An earthed M12 bolt with a 10.9 mm shank clamps three live 480 V joints in one pile, and needs a second layer of insulation inside the ring-shaped insulators that separate them. Counting along the bolt from the end of its square neck, live metal lies between 4.5 and 91 mm, the nut's washer sits at 101.5 mm, and the rings' bores are 16.3 mm at their narrowest. Two disc springs keep 6.3 kN on the joints as they settle and warm, and none of that force may be taken by this part, of which 2,000 a year are needed.

A plain tube does this, so I saw it from stock glass-epoxy tube, G10, which insulates well and stays stiff in a thin wall. A mould would add nothing.

The outside is 16 mm, to pass the 16.3 mm bores. The bore is 12.5 mm, so the bolt's M12 thread slides through. That leaves a wall of 1.75 mm.

The length matters most. If the tube touched both neck and washer, it would prop them apart and take load off the joints. At 97 mm it starts 3 mm above the neck and ends 1.5 mm short of the washer. It covers all the live length, with 9 mm over at the nut's end but only 1.5 mm at the neck, where the ring insulator has to do most of the work. Since nothing holds it endwise, it is glued into one of the rings, at a set height.

The model, in OpenSCAD:

```openscad
// Joint sleeve.

$fn = 96;

SHEET = 2;
BAR_PITCH = 31.5;
BAR_BACK = 22;
JOINT_T = 8;
JOINT_SLEEVE = 16;
JOINT_HOLE = 12.5;
JOINT_NECK = 8;
DISC_H = 2.5;
SLEEVE_GAPS = [3, 1.5];
SEAT_TOP = BAR_BACK - JOINT_T - DISC_H;
JOINT_TOP = BAR_BACK + 3 * BAR_PITCH;
outside = JOINT_SLEEVE;
bore = JOINT_HOLE;
length = JOINT_TOP - SEAT_TOP + SHEET - JOINT_NECK + DISC_H - SLEEVE_GAPS[0] - SLEEVE_GAPS[1];

linear_extrude(height = length)
    difference() {
        circle(d = outside);
        circle(d = bore);
    }
```
